This housing carries a robot arm's swing joint on the front of a travelling slide. Heights are from its underside, on the swing axis.

- Slide: upright face 104 mm behind the axis; M6 clearance holes at ±30 mm, heights 10 and 43; 5 mm dowels at ±30 mm, height 26.
- Output bearing: 65 mm outside, heights 4 to 14, held from below by an 82 mm ring with eight M3 screws on a 73 mm circle, first at 22.5°. A 1.5 mm O-ring seals the corner.
- Gear's fixed ring: 70 mm outside, seated at height 44.3, twelve M3 on 62 mm. Its cup, 50.4 mm across, turns below.
- Motor adapter: seated at height 60, 70 mm spigot, four M4 on 78 mm, first at 0°.
- Two M4 cover posts: ±35 mm, 41 mm behind the axis, height 60.
- Cover: 88 mm wide inside.
- Loads: 200 N upward, 200 mm ahead of the axis; 65 N·m about it at the stops.
- 300 a year.

Gear and bearing must share one axis, so the shape starts from the bores. A 54 mm bore runs right through and clears the turning cup by 1.8 mm a side. It is cut together with the 70 mm gear seat, and the 65 mm bearing seat is centred from it. A 1.8 mm chamfer at the bottom takes the O-ring.

I mill it from a 6061 block. The body is 86 mm wide, round in front and square behind, and fits the cover with 1 mm a side.

With the arm straight ahead, 200 N × 304 mm = 61 N·m pulls on the lower pair of M6 screws. Levered about the top edge, 50 mm above them, that is about 0.6 kN each. The rear wall is 22 mm thick, so their 14 mm threads end inside it.

Between that wall and the bores, a pocket 62 × 34 × 50 mm takes out nearly 0.3 kg that the slide would otherwise carry. It leaves 12 mm side walls, and solid metal in front of it for the cover posts. Anodised, with the fits masked.

The model, in CadQuery:

```python
"""Swing bracket."""

import math
import cadquery as cq

SWING_Y = -172
PITCH = {3: 0.5, 4: 0.7, 5: 0.8, 6: 1, 8: 1.25}
TAP_DRILL = {3: 2.5, 4: 3.3, 5: 4.2, 6: 5, 8: 6.8}
DOWEL = 5
DOWEL_HOLE = 9
LEAD_IN = 0.5


def grid(across, along):
    return [(a, b) for a in across for b in along]


def pair(a):
    return (-a, a)


def ring(diameter, count, start=0):
    turns = [math.radians(start + 360 * k / count) for k in range(count)]
    return [(diameter / 2 * math.cos(t), diameter / 2 * math.sin(t)) for t in turns]


SLIDE_Y = -57
FRONT_T = 11
SWING_REAR = SLIDE_Y - FRONT_T - SWING_Y
BRACKET_W, BRACKET_H, BRACKET_POCKET = 86, 60, (62, 34, 50, 65)
BRACKET_BOLTS, BRACKET_DOWELS = grid(pair(30), (10, 43)), grid(pair(30), [26])
ROLLER_BEARING = (40, 65, 10)
ROLLER_Z = 4
SEAL_RING_SCREWS = ring(73, 8, 22.5)
SEAL_CHAMFER = 1.8  # an O-ring is squeezed between this chamfer and the seal ring's pilot and face
ROLLER_TOP = ROLLER_Z + ROLLER_BEARING[2]
BEARING_NUT = (39, 51, 7)
CUP_Z = ROLLER_TOP + BEARING_NUT[2] + 2
SPLINE_D = 70
CUP_L = 21.3
CUP_ROOM = 54
SPLINE_SCREWS = ring(62, 12)
SPLINE_Z = CUP_Z + CUP_L
ADAPTER_SCREWS = ring(78, 4)
POSTS = grid(pair(35), [41])


def on(part, face, offset=0):
    """A workplane on the part's outermost face that way, centred on the swing axis."""
    return part.faces(face).workplane(offset=offset, origin=(0, 0, 0))


def tapped(plane, spots, size, depth):
    """Blind threads, drilled two and a half pitches deeper."""
    drilled = plane.pushPoints(spots).hole(TAP_DRILL[size], depth + 2.5 * PITCH[size])
    return drilled.pushPoints(spots).hole(size, depth)


def seat(part, face, diameter, depth, lead_in=LEAD_IN):
    """A bore with a lead-in chamfer."""
    bored = on(part, face).hole(diameter, depth)
    return bored.faces(face).edges(cq.selectors.RadiusNthSelector(0)).chamfer(lead_in)


pocket_w, pocket_l, pocket_h, pocket_y = BRACKET_POCKET
bracket = (
    cq.Workplane("XY")
    .moveTo(-BRACKET_W / 2, SWING_REAR)
    .lineTo(-BRACKET_W / 2, 0)
    .threePointArc((0, -BRACKET_W / 2), (BRACKET_W / 2, 0))
    .lineTo(BRACKET_W / 2, SWING_REAR)
    .close()
    .extrude(BRACKET_H)
)
bracket = on(bracket, ">Z").hole(CUP_ROOM)
bracket = seat(bracket, "<Z", ROLLER_BEARING[1], ROLLER_TOP, SEAL_CHAMFER)
bracket = seat(bracket, ">Z", SPLINE_D, BRACKET_H - SPLINE_Z)
bracket = (
    on(bracket, ">Z")
    .center(0, pocket_y)
    .placeSketch(cq.Sketch().rect(pocket_w, pocket_l).vertices().fillet(8.5))
    .cutBlind(-pocket_h)
)
bracket = tapped(on(bracket, "<Z"), SEAL_RING_SCREWS, 3, 11)
bracket = tapped(on(bracket, ">Z", SPLINE_Z - BRACKET_H), SPLINE_SCREWS, 3, 10)
bracket = tapped(on(bracket, ">Z"), ADAPTER_SCREWS + POSTS, 4, 12)
bracket = tapped(on(bracket, ">Y"), BRACKET_BOLTS, 6, 14)
bracket = on(bracket, ">Y").pushPoints(BRACKET_DOWELS).hole(DOWEL, DOWEL_HOLE)

result = bracket
```
